Outer half of a toy puppy's right foreleg, with a one-way wheel in the paw. The leg should look chubby and show no fastener from outside; the inner half follows your outline. Datum: the axle where it crosses the plane between the halves, 8.5 mm above the floor; x backward, y outward, z up, in mm.

- Inner half: meets at y 0. A 2 mm dowel, 3 long, stands out at x 2.9, z 14. A 2 mm tapping screw comes through at x 10.1, z 42.6, and stands 4.4 out.
- Axle: a plain 2 mm steel pin that reaches y 10.
- Wheel: a ball of 17, cut flat at y 5. It must roll freely forward and carry the toy; a pawl in the inner half catches a ratchet on the wheel's inner side and keeps it from rolling back.
- A child pushes the paw sideways with 70 N.
- 100,000 a year.

Nothing may show outside, so every fixing is a blind hole that opens toward the joint. That also lets the half come out of a simple two-part mould.

The outside is three beads run together: thigh, shank and paw, bulging 9.5, 8.5 and 12 mm. The wall is 1.6 mm. ABS is chosen because the rim can be solvent-bonded to the other half, which makes the leg a closed box against the 70 N push; the screw holds it meanwhile.

Three bosses stand inside. The top one has a 1.7 mm pilot, 6.5 mm deep, for the screw. The middle one takes the dowel in a 2.1 mm hole. The lowest supports the axle from y 5.2 to 10.15, so it sits 0.2 mm off the wheel and traps the pin's end under 1 mm of plastic or more.

The wheel's well leaves 0.6 mm round the ball and 0.4 mm beside its flat. The paw ends 2.7 mm above the floor, so only the wheel touches.

The part in CadQuery (millimetres):

```python
"""Right fore outer half.

x points backward, y up from the floor and z inward, so this half lies below z = 0. The brief's datum is at x -35.8, y 8.5, z 0.
The half is drawn for a left leg, with z outward, and mirrored at the end.
"""

import math
import cadquery as cq


class Bead:
    """An egg-like body. Called with a point (along, across, deep), it tells about how far outside that lies."""

    def __init__(self, length, width, depth, full=(2, 2, 2, 2, 2), taper=(0, 0, 0)):
        self.length = length  # from its widest place to each end
        self.width = width  # half the width
        self.depth = depth  # to each side of its parting
        self.full = full  # toward each of those five: 2 is an ellipse, 3 is nearly square
        self.taper = taper  # how the width and the two depths grow along it

    def __call__(self, along, across, deep):
        run = min(max(2 * along / sum(self.length), -1.5), 1.5)
        u = abs(along / self.length[along > 0]) ** self.full[along > 0]
        v = abs(across / self.width / math.exp(self.taper[0] * run)) ** self.full[2]
        w = abs(deep / self.depth[deep > 0] / math.exp(self.taper[1 + (deep > 0)] * run)) ** self.full[3 + (deep > 0)]
        return ((u + v + w) ** 0.4 - 1) * (sum(self.length) + 2 * self.width + sum(self.depth)) / 6


THIN_WALL = 1.6
DRAFT = 0.6
FAR = 150  # beyond every piece
DOWEL = 2
PILOT = 1.7
BOSS = 4.1
PARTING = 52.5
# Three beads, each with its centre (x, height) and its lean
THIGH = (Bead((16, 15), 10.4, (4, 9.5), (2.15, 2.1, 2.1, 3, 2.1), (-0.06, 0, -0.06)), -26.8, 45.3, 14.5)
SHANK = (Bead((12, 12.7), 8.5, (8.5, 8.5), (2.1, 2.5, 2.1, 2.1, 2.1)), -32.9, 22.5, 16)
PAW = (Bead((8.5, 12.2), 14, (12, 12), (2.45, 2.1, 2.1, 2.1, 2.1)), -35.8, 11.2, 0)
STUB = -25.7  # the x of the screw
STUB_UP = 4.4
STUB_DOWN = 7.2
LEG_PILOT_DEEP = 6.5
WHEEL_D, WHEEL_W, WHEEL_PLAY = 17, 10, 0.6
AXLE_D, AXLE_LONG = 2, 20  # ISO 2338
RUN = 0.1
SEAM = -90  # where the seam of a skin is
AROUND = 40
WITHIN = 0.03  # how closely a skin follows its body


def sin(degrees):
    return math.sin(math.radians(degrees))


def cos(degrees):
    return math.cos(math.radians(degrees))


def tan(degrees):
    return math.tan(math.radians(degrees))


def spot(reach, centre, way):
    """Where a ray from the centre leaves the body, and the normal there."""
    def on_ray(t):
        return [c + t * v for c, v in zip(centre, way)]
    near, far = 0.2, 1.8
    for _ in range(6):
        middle = (near + far) / 2
        near, far = (middle, far) if reach(*on_ray(middle)) < 0 else (near, middle)
    inner, outer = reach(*on_ray(near)), reach(*on_ray(far))
    x, y, z = on_ray(near + (far - near) * inner / (inner - outer))
    steps = ((0.3, 0, 0), (0, 0.3, 0), (0, 0, 0.3))
    return (x, y, z), [reach(x + i, y + j, z + k) - reach(x - i, y - j, z - k) for i, j, k in steps]


def under(reach, centre, way, inset):
    """That place, moved in by a wall."""
    place, normal = spot(reach, centre, way)
    depth = inset / math.hypot(*normal)
    return cq.Vector(*[p - n * depth for p, n in zip(place, normal)])


def faired(rings, within):
    """One smooth skin over rings of points, in two pieces that meet just below z = 0; the first and the last ring are its poles."""
    rings = [rings[0][:1] * len(rings[0]), *rings[1:-1], rings[-1][:1] * len(rings[0])]
    face = cq.Face.makeSplineApprox([points + points[:1] for points in rings], tol=within, minDeg=3, maxDeg=3)
    pieces = face.split(cq.Face.makePlane(2 * FAR, 2 * FAR, (0, 0, -1), (0, 0, 1))).Faces()
    return cq.Solid.makeSolid(cq.Shell.makeShell(pieces))


def lump(bead, x, y, lean, inset=0):
    """A bead that stands in the XY plane and leans toward +x."""
    def reach(a, b, c):
        return bead((a - x) * sin(lean) + (b - y) * cos(lean), (a - x) * cos(lean) - (b - y) * sin(lean), c)

    a, b, c = bead.width, sum(bead.length) / 2, sum(bead.depth) / 2
    turns = [SEAM + 360 * k / AROUND for k in range(AROUND)]
    count = 3 * AROUND // 4
    rises = [-90 + 180 * k / count for k in range(count + 1)]
    rings = [
        [
            under(reach, (x, y, 0), (a * cos(rise) * cos(turn), b * cos(rise) * sin(turn), c * sin(rise)), inset)
            for turn in turns
        ]
        for rise in rises
    ]
    return faired(rings, WITHIN * (2 if inset else 1))


def leg_beads(inset=0):
    first, *others = [lump(*bead, inset) for bead in (THIGH, SHANK, PAW)]
    return cq.Workplane(obj=first.fuse(*others))


def peg(at, d, tip, root, draft=DRAFT):
    """A boss, pin or hole along z: d across at its tip, and wider by its draft toward its root."""
    high = abs(root - tip)
    start, way = cq.Vector(*at, tip), cq.Vector(0, 0, root - tip)
    if draft:
        return cq.Solid.makeCone(d / 2, d / 2 + high * tan(draft), high, start, way)
    return cq.Solid.makeCylinder(d / 2, high, start, way)


def pilot(at, mouth, end):
    """The hole for a tapping screw; it narrows by its draft."""
    return peg(at, PILOT - 2 * abs(end - mouth) * tan(DRAFT), end, mouth)


axle_at = (PAW[1], WHEEL_D / 2)
leg_screw_at = (STUB, PARTING + (STUB_UP - STUB_DOWN) / 2)
dowel_at = SHANK[1:3]

# The hollow of a leg, with the well of its wheel
well_r = WHEEL_D / 2 + WHEEL_PLAY
well_z = (WHEEL_W + 0.8) / 2
well_rim = math.sqrt(well_r**2 - well_z**2)
well = (
    cq.Workplane("XZ")
    .moveTo(0, -well_z)
    .lineTo(well_rim, -well_z)
    .threePointArc((well_r, 0), (well_rim, well_z))
    .lineTo(0, well_z)
    .close()
    .revolve(360, (0, 0), (0, 1))
    .translate((*axle_at, 0))
)
below = cq.Workplane("XY").box(2 * FAR, 2 * FAR, FAR, centered=(True, True, False)).translate((0, 0, -FAR))

screw_post = cq.Workplane(obj=peg(leg_screw_at, BOSS, 0, 15)).cut(pilot(leg_screw_at, 0, LEG_PILOT_DEEP))
dowel_post = cq.Workplane(obj=peg(dowel_at, BOSS, 0, 15)).cut(peg(dowel_at, DOWEL + RUN, LEG_PILOT_DEEP, 0, 0))
axle_post = peg(axle_at, BOSS, WHEEL_W / 2 + 0.2, 15)

room = (
    leg_beads(THIN_WALL)
    .union(below)
    .union(well)
    .cut(screw_post)
    .cut(dowel_post)
    .cut(cq.Workplane(obj=axle_post))
    .union(cq.Workplane(obj=peg(axle_at, AXLE_D + RUN, AXLE_LONG / 2 + 0.15, 0, 0)))
)

# A moulded shell: the body that the cavity forms, less the one that the core forms
left_fore_outer_half = leg_beads().cut(room)

result = left_fore_outer_half.mirror("XY")
```
